The nose closes the front of a pool cleaner's shell, below the dome whose outer surface it continues, and stands in sunlight and chlorinated water. From a datum on the floor midway between the axles, x forward and z up, the seam with the dome dips from about 152 mm high on the cheeks to 120 mm in the middle and ends at x = 115 mm on the sides; the dome's edge there is a lip 1.5 mm thick that overhangs by 4 mm. Four wells in the chassis, 8.3 mm across and 3 mm deep, one round and three slotted, have their seats at (152, ±117, 131) and (165, ±70, 118), with 3.9 mm screws that come up 10.5 mm; below turn a brush roller, 74 mm across at x = 163, z = 36.5, and the tracks, 67 mm in radius about x = 91, z = 68. We need 20,000 a year.

ASA keeps its colour and toughness in sunlight, and moulding gives the curved surface. The wall is 3.2 mm.

Along the seam a tongue, 1.5 mm thick and 4 mm high, rises behind the dome's lip with 0.2 mm of play. Between screws it keeps the dome's lip from sinking more than 0.2 mm below the nose's surface, and no gap shows through. It doesn't keep the lip from standing proud: only the stiffness of dome and nose does that.

Four bosses, 8 mm across at their ends, drop into the chassis's wells. The round well locates the nose and the slotted ones take up the scatter of shrinkage. Each boss has a hole 13 mm deep for a screw from below, so no head shows, and a 1.4 mm gusset to the front wall.

The lower edge passes about 10 mm above the roller's fins and 7 mm outside the track's treads, which leaves room for grit and leaves. A narrow flat on the front lip takes the gate. The mould parts along the lower edge and the tongue, so it needs no slide.

CAD program (CadQuery, mm):

```python
"""Nose."""

import math
import cadquery as cq

BODY_WALL = 3.2
DRAFT = 0.6
LEAD_IN = 0.4
RIGHT, LEFT = -1, 1
SIDES = (RIGHT, LEFT)
FRONT_X, FRONT_Z, REAR_X, REAR_Z = 91, 68, -91, 78
FRONT_LIFT = 1
TRACK_BAND = 6
TREAD_HIGH = 5
FRONT_R, REAR_R = FRONT_Z - FRONT_LIFT - TRACK_BAND - TREAD_HIGH, REAR_Z - TRACK_BAND - TREAD_HIGH
TOP_X0, TOP_STEP_X, TOP_STEP_Y = -250, 50, 35
TOP_ROWS = [  # heights of the top, rear to front; one row for each step outward
    (119, 156, 186, 205, 215, 216, 202, 180, 143, 91, 24),
    (123, 159, 189, 206, 218, 221, 207, 183, 146, 94, 27),
    (134, 172, 201, 211, 224, 236, 223, 195, 156, 106, 41),
    (134, 174, 206, 214, 220, 233, 223, 194, 153, 106, 45),
    (116, 154, 187, 205, 212, 217, 210, 185, 151, 110, 50),
    (87, 127, 161, 183, 193, 197, 192, 175, 151, 116, 57),
    (57, 97, 133, 156, 169, 174, 171, 157, 142, 118, 64)]
HUMP_X, HUMP_LONG, HUMP_WIDE, HUMP_HIGH = -38, 78, 42, 13
SCOOP_X, SCOOP_LONG, SCOOP_WIDE, SCOOP_DEEP = -138, 34, 62, 20  # a hollow in the dome, under its handle; it lies behind the nose
RIM_ROWS = [  # half the plan, front to rear: x, y, and how wide and how high the edge is rounded
    (191, 0, 22, 40), (191, 45, 22, 40), (188, 90, 22, 40), (187, 130, 22, 40), (188, 168, 18, 34), (120, 170, 13, 14), (60, 171, 13, 12),
    (0, 171, 13, 12), (-60, 171, 13, 12), (-120, 170, 13, 12), (-188, 166, 16, 16), (-193, 120, 22, 24), (-197, 60, 22, 24), (-199, 0, 22, 24)]
SKIRT_Z, SKIRT_LEAN, ARCH_GAP = 40, 5, 7
NOSE_EDGE, TAIL_EDGE = [(160, 83), (192, 90)], (-160, 104)  # the lower edge, from the side
SEAM_ROWS = [(0, 120), (34, 125), (55, 133), (74, 141), (99, 148), (122, 152), (145, 153), (180, 151)]  # y, z: where dome and nose meet
SEAM_END_X = 115
SEAM_END_R = 12
SEAM_LAP, SEAM_LIP, SEAM_PLAY = 4, 1.5, 0.2  # the dome's lip lies over a tongue of the nose
NOSE_FEET = [(x, side * y, z) for x, y, z in ((152, 117, 131), (165, 70, 118)) for side in SIDES]
HOSE_X = -68
NECK_D = 48
BOSS_D = 8
PILOT_D = 3.1
SCREW_GRIP = 14
SOCKET_DEEP = 3


def lean(height, angle=DRAFT):
    return abs(height) * math.tan(math.radians(angle))


def polar(r, angle):
    return r * math.cos(math.radians(angle)), r * math.sin(math.radians(angle))


def post(x, y, d, root, tip):
    """A drafted boss that hangs along z: d across at its tip, wider at its root."""
    return cq.Workplane(obj=cq.Solid.makeCone(d / 2, d / 2 + lean(root - tip), root - tip, cq.Vector(x, y, tip)))


def block(x0, x1, y0, y1, root, tip):
    """A drafted rib along z: these sizes at its tip, wider at its root."""
    g = lean(root - tip)
    return (
        cq.Workplane("XY", origin=((x0 + x1) / 2, (y0 + y1) / 2, tip))
        .rect(x1 - x0, y1 - y0)
        .workplane(offset=root - tip)
        .rect(x1 - x0 + 2 * g, y1 - y0 + 2 * g)
        .loft(ruled=True)
    )


def pilot(x, y, mouth, end, d=PILOT_D):
    """The drafted hole for a thread-forming screw: d across where the screw grips."""
    r, lead = d / 2 + lean(SCREW_GRIP / 3), mouth + LEAD_IN
    return (
        cq.Workplane("XZ", origin=(x, y, 0))
        .polyline([(0, mouth), (r + LEAD_IN, mouth), (r, lead), (r - lean(end - lead), end), (0, end)])
        .close()
        .revolve(360, (0, 0, 0), (0, 1, 0))
    )


def blend(t):
    """The four rows that shape a cubic spline at t, with their weights."""
    i, f = math.floor(t), t % 1
    return zip(range(i - 1, i + 3), ((1 - f) ** 3 / 6, (3 * f ** 3 - 6 * f * f + 4) / 6, (-3 * f ** 3 + 3 * f * f + 3 * f + 1) / 6, f ** 3 / 6))


def top_z(x, y):
    """Height of the shell's top: two shoulders, the valley between them, the hump round the hose, and the scoop under the handle."""
    z = sum(u * v * TOP_ROWS[abs(j)][i] for i, u in blend((x - TOP_X0) / TOP_STEP_X) for j, v in blend(abs(y) / TOP_STEP_Y))
    z -= SCOOP_DEEP * math.exp(-(max(x - SCOOP_X, 0) / SCOOP_LONG) ** 4 - (y / SCOOP_WIDE) ** 6)
    return z + HUMP_HIGH * math.exp(-(((x - HUMP_X) / HUMP_LONG) ** 2 + (y / HUMP_WIDE) ** 2) ** 2)


def skin_point(s, t):
    """s runs round the plan from the tail; t runs out over the top (0 to 1), round the edge (to 2) and down the skirt (to 3)."""
    plan = RIM_ROWS[::-1] + [(x, -y, wide, high) for x, y, wide, high in RIM_ROWS[1:-1]]
    x, y, wide, high = (sum(w * plan[i % len(plan)][k] for i, w in blend(s)) for k in range(4))
    reach, way = math.hypot(x - HOSE_X, y) - SKIRT_LEAN, cq.Vector(x - HOSE_X, y, 0).normalized()
    edge, down, start = min(max(t - 1, 0), 1), max(t - 2, 0), NECK_D / 4
    p = cq.Vector(HOSE_X, 0, 0) + way * (start + (reach - wide - start) * t if t < 1 else reach - wide * (1 - edge) ** 2)
    z = top_z(p.x, p.y) - high * edge ** 2
    return p + way * (SKIRT_LEAN * down) + cq.Vector(0, 0, z + (SKIRT_Z - z) * down)


def skin(depth=0.0):
    """The body that dome and nose are cut from, or the one that lies depth inside it."""
    rings = []
    for t in [k / 24 for k in range(24)] + [1 + k / 6 for k in range(6)] + [2 + k / 10 for k in range(11)]:
        points = []
        for s in (k / 3 for k in range(6 * (len(RIM_ROWS) - 1))):
            outward = (skin_point(s + 0.01, t) - skin_point(s - 0.01, t)).cross(skin_point(s, t + 0.01) - skin_point(s, t - 0.01))
            p = skin_point(s, t) - outward.normalized() * depth
            points.append(cq.Vector(p.x, p.y, {0: top_z(HOSE_X, 0) - depth, 3: SKIRT_Z - depth}.get(t, p.z)))
        rings.append(cq.Wire.assembleEdges([cq.Edge.makeSpline(points, periodic=True, parameters=list(range(len(points) + 1)))]))
    return cq.Workplane(obj=cq.Solid.makeLoft(rings))


def straight_runs():
    """The ways that the track's lower and upper runs face."""
    ahead, up, step = FRONT_X - REAR_X, FRONT_Z - REAR_Z, REAR_R - FRONT_R
    long = math.sqrt(ahead ** 2 + up ** 2 - step ** 2)
    way, half_wrap = math.degrees(math.atan2(up, ahead)), math.degrees(math.atan2(long, step))
    return way - half_wrap, way + half_wrap


def loop(grow):
    """The outline round both wheels, grow outside their drums."""
    low, top = straight_runs()
    front, rear = ([(x + dx, z + dz) for dx, dz in (polar(r + grow, a) for a in angles)]
                   for x, z, r, angles in ((FRONT_X, FRONT_Z, FRONT_R, (low, 0, top)), (REAR_X, REAR_Z, REAR_R, (top, 180, low))))
    return (
        cq.Workplane("XZ")
        .moveTo(*front[0])
        .threePointArc(front[1], front[2])
        .lineTo(*rear[0])
        .threePointArc(rear[1], rear[2])
        .close()
    )


def under_shell():
    """All that lies below the shell's lower edge: the arch over the tracks, and the lips of nose and tail."""
    edge = [(300, NOSE_EDGE[1][1]), *NOSE_EDGE[::-1], TAIL_EDGE, (-300, TAIL_EDGE[1])]
    lips = cq.Workplane("XZ").polyline([(-300, -30), (300, -30), *edge]).close().extrude(300, both=True)
    return lips.union(loop(TRACK_BAND + TREAD_HIGH + ARCH_GAP).extrude(300, both=True))


def nose_room(grow=0.0):
    """The part of the shell that is the nose: below the scalloped seam, and ahead of its ends on the cheeks."""
    seam = [(-y, z + grow) for y, z in SEAM_ROWS[:0:-1]] + [(y, z + grow) for y, z in SEAM_ROWS]
    below = (
        cq.Workplane("YZ", origin=(SEAM_END_X - 30, 0, 0))
        .spline(seam)
        .lineTo(seam[-1][0], 20)
        .lineTo(seam[0][0], 20)
        .close()
        .extrude(130)
    )
    x, z = SEAM_END_X - grow, SEAM_ROWS[-1][1] + grow
    ahead = (
        cq.Workplane("XZ")
        .moveTo(x - 14, 10)
        .lineTo(x, z - SEAM_END_R)
        .tangentArcPoint((x + SEAM_END_R, z), relative=False)
        .lineTo(250, z + 40)
        .lineTo(250, 10)
        .close()
        .extrude(200, both=True)
    )
    return below.intersect(ahead)


room = skin(BODY_WALL)
for x, y, z in NOSE_FEET:  # a boss, and a gusset from it to the front wall
    gusset = block(x, x + 35, y - 0.7, y + 0.7, z + 35, z + SOCKET_DEEP + 0.5)
    room = room.cut(post(x, y, BOSS_D, z + 35, z).union(gusset))

nose = skin().intersect(nose_room(SEAM_LAP)).cut(under_shell()).cut(room)
nose = nose.cut(cq.Workplane("XY").box(500, 500, 500).cut(nose_room()).cut(skin(SEAM_LIP + SEAM_PLAY)))  # leaves the tongue
for x, y, z in NOSE_FEET:
    nose = nose.cut(pilot(x, y, z, z + SCREW_GRIP - 1))
gate_x = nose.val().BoundingBox().xmax - LEAD_IN
nose = nose.cut(cq.Workplane("YZ", origin=(gate_x, 0, 0)).rect(600, 600).extrude(50))  # a narrow flat on the lip takes the gate

result = nose
```
